Once a glue robot's 230 V temperature box is wired, its rear wall is fitted; it carries the heater's fuse, to be changed from outside, and an M4 earth stud. Seen with heights from the underside of the box's floor and widths from its centre plane, the M3 threads for it lie at ±18 mm, heights 8 and 99, the side walls run from 34.5 to 36 mm out, the roof fills heights 95 to 105, and a 2 mm thick tongue of the floor runs out to the rear under this wall. Inside, a controller 44.4 mm wide reaches up to height 75 and to within 27 mm of the box's rear face, while the fuse holder has a 12 mm thread, a nut 17.3 mm over its corners and a tail 32 mm long; 300 a year.

The fuse holder is the awkward item. Its 32 mm tail is longer than the 27 mm behind the controller, so it can't sit at mid-height. I put its 12.3 mm hole in an upper corner, 24 mm off centre at height 85. The tail then passes over the controller, and the nut keeps 1.3 mm to the roof and 1.8 mm to the side wall.

The earth stud's 4 mm hole mirrors it on the other side, at the same height. The wall therefore has a bond of its own and doesn't rely on its screws for earth.

The lower edge starts at 2.3 mm, which clears the floor's tongue by 0.3 mm, and the top is flush with the roof. At 72 mm wide the wall covers the edges of both side walls.

It is a flat 2 mm sheet of 5052, laser-cut with no bends, and anodised with its earth contact left bare.

The part in build123d (millimetres):

```python
"""Box back."""

import math
from build123d import *

UP = (0, 0, 1)
BOTH = (-1, 1)
CUT = Mode.SUBTRACT
CLEAR = {3: 3.4, 4: 4.5, 5: 5.5, 6: 6.6, 8: 9}
FUSE_HOLE = 12.3
STUD_HOLE = 4
BEAM_TOP = 493
CAP_T = 2
BOX_HALF = 36
BOX_TOP = 598
BOX_END_T = 2
BOX_SCREW_Z = (501, 592)
BOX_REAR_SCREW_Y = 18
BOX_FUSE_AT = (24, 578)


def on(point, way=UP, x=None):
    """A place at a point, with its z along a way."""
    return Location(Plane(origin=point, x_dir=x, z_dir=way))


def oblong(x0, x1, y0, y1, r=0):
    return [(x0, y0, r), (x1, y0, r), (x1, y1, r), (x0, y1, r)]


def rod(points, way, d, length, mode=Mode.ADD):
    with Locations(*[on(p, way) for p in points]):
        Cylinder(d / 2, length, align=(Align.CENTER, Align.CENTER, Align.MIN), mode=mode)


def drill(points, way, d, depth):
    rod(points, way, d, depth, CUT)


def outline(corners):
    """A sketch through corners (x, y) or (x, y, radius)."""
    with BuildSketch() as shape:
        Polygon(*[c[:2] for c in corners], align=None)
        for r in sorted({c[2] for c in corners if len(c) > 2 and c[2]}):
            fillet([v for v in shape.vertices() if any(tuple(c[2:]) == (r,) and math.dist(c[:2], (v.X, v.Y)) < 1e-4 for c in corners)], r)
    return shape.sketch


def prism(plane, corners, length, voids=(), mode=Mode.ADD):
    with BuildSketch(plane) as section:
        add(outline(corners))
        for void in voids:
            add(outline(void), mode=CUT)
    extrude(section.sketch, amount=length, dir=plane.z_dir, mode=mode)


def box_end(foot, screw_y):
    with BuildPart() as end:
        prism(Plane.XY, oblong(-BOX_HALF, BOX_HALF, foot, BOX_TOP - BEAM_TOP, 3), BOX_END_T)
        drill([(s * screw_y, z - BEAM_TOP, 0) for s in BOTH for z in BOX_SCREW_Z], UP, CLEAR[3], BOX_END_T)
    return end.part


with BuildPart() as back:
    add(box_end(CAP_T + 0.3, BOX_REAR_SCREW_Y))
    drill([(-BOX_FUSE_AT[0], BOX_FUSE_AT[1] - BEAM_TOP, 0)], UP, FUSE_HOLE, BOX_END_T)
    drill([(BOX_FUSE_AT[0], BOX_FUSE_AT[1] - BEAM_TOP, 0)], UP, STUD_HOLE, BOX_END_T)

result = back.part
```
